An optical encoder needs a wall round its glass disc to keep dust out, and a holder for its light source. Datum: the floor of the metal carrier, on the shaft axis; heights upward, y across.

- Carrier: round seat 38.2 mm wide, with an 8 mm wide gap in its rim at -y, which sets the angle. The part is bonded into the seat.
- Circuit board: underside at height 7.9 mm. It must lie on its own posts, not on this part.
- Disc: 33 mm diameter, height 4.5 to 5.5 mm, turning at up to 6000 rpm. Its hub is 20 mm wide from height 3.3 mm.
- Light source: 4.4 mm diameter, at y = -14.5, lens top at height 3.75 mm. It goes in from below on a flexible circuit 4 mm wide and 0.15 mm thick, which leaves through the gap.
- Up to 90 °C. 50,000 a year.

Ring, lamp holder and key in one moulding save two parts and fix the lamp's place to the carrier. PBT with 30% glass keeps its shape at 90 °C; in black it also cuts stray light.

The ring is 38 mm outside with a 1.2 mm wall at its foot and 1° of draft. It clears the disc by about 1.4 mm. It is 7.75 mm high, 0.15 mm short of the board, so the board rests on its posts and the remaining gap is too narrow for much dust.

The holder is a round boss 3.8 mm high. It shields the lens and stays 0.7 mm under the disc. Its bore has 0.1 mm of play round the lamp, which is bonded in.

A key 7.8 mm wide fits the carrier's gap. Underneath, a channel 4.2 x 0.3 mm lets the flexible circuit out without lifting the ring, and the key is slotted where the circuit leaves.

The part in FreeCAD (millimetres):

```python
"""Dust ring."""

import math
import FreeCAD as App
import Part
from FreeCAD import Vector

PLASTIC_DRAFT = 1
MOULD_PLAY = 0.1
CARRIER_BASE = 2.5
CARRIER_GAP = 8
POST_H = 10.4
DUST_D, DUST_WALL, DUST_PLAY, DUST_GAP = 38, 1.2, 0.1, 0.15
TRACK_R = 14.5  # the light passes the disc at this distance from the shaft's axis, on the -y side
LAMP_D = 4.4
HOLDER_H = 3.8
KEY_OUT = 21.5
KEY_H = 1.6
FLEX_W = 4
FLEX_ROOM = 0.3


def lean(depth, angle):
    """How far a drafted wall moves over its depth."""
    return depth * math.tan(math.radians(angle))


def key_outline(inset, z):
    """The key's rectangle at height z, drawn in by inset on every side."""
    x = CARRIER_GAP / 2 - DUST_PLAY - inset
    y1, y2 = -KEY_OUT + inset, -TRACK_R - 1 - inset
    return Part.makePolygon([Vector(-x, y1, z), Vector(x, y1, z), Vector(x, y2, z), Vector(-x, y2, z), Vector(-x, y1, z)])


high, r = POST_H - CARRIER_BASE - DUST_GAP, DUST_D / 2
ring = Part.makeCone(r, r - lean(high, PLASTIC_DRAFT), high)
ring = ring.cut(Part.makeCone(r - DUST_WALL, r - DUST_WALL + lean(high, PLASTIC_DRAFT), high))

# holder for the light source
lamp = Vector(0, -TRACK_R, 0)
holder = Part.makeCone(LAMP_D / 2 + DUST_WALL + 0.3, LAMP_D / 2 + DUST_WALL + 0.2, HOLDER_H, lamp)

# key
key = Part.makeLoft([key_outline(0, 0), key_outline(lean(KEY_H, PLASTIC_DRAFT), KEY_H)], True, True)

ring = ring.fuse(holder).fuse(key).removeSplitter()
ring = ring.cut(Part.makeCone(LAMP_D / 2 + MOULD_PLAY + lean(HOLDER_H, 0.5), LAMP_D / 2 + MOULD_PLAY, HOLDER_H, lamp))

# channel for the flexible circuit
flex_w = FLEX_W + 2 * DUST_PLAY
ring = ring.cut(Part.makeBox(flex_w, KEY_OUT, FLEX_ROOM, Vector(-flex_w / 2, -TRACK_R - KEY_OUT, 0)))
ring = ring.cut(Part.makeBox(flex_w, KEY_OUT, KEY_H, Vector(-flex_w / 2, -r - DUST_PLAY - KEY_OUT, 0)))

result = ring.removeSplitter()
Part.show(result)
```
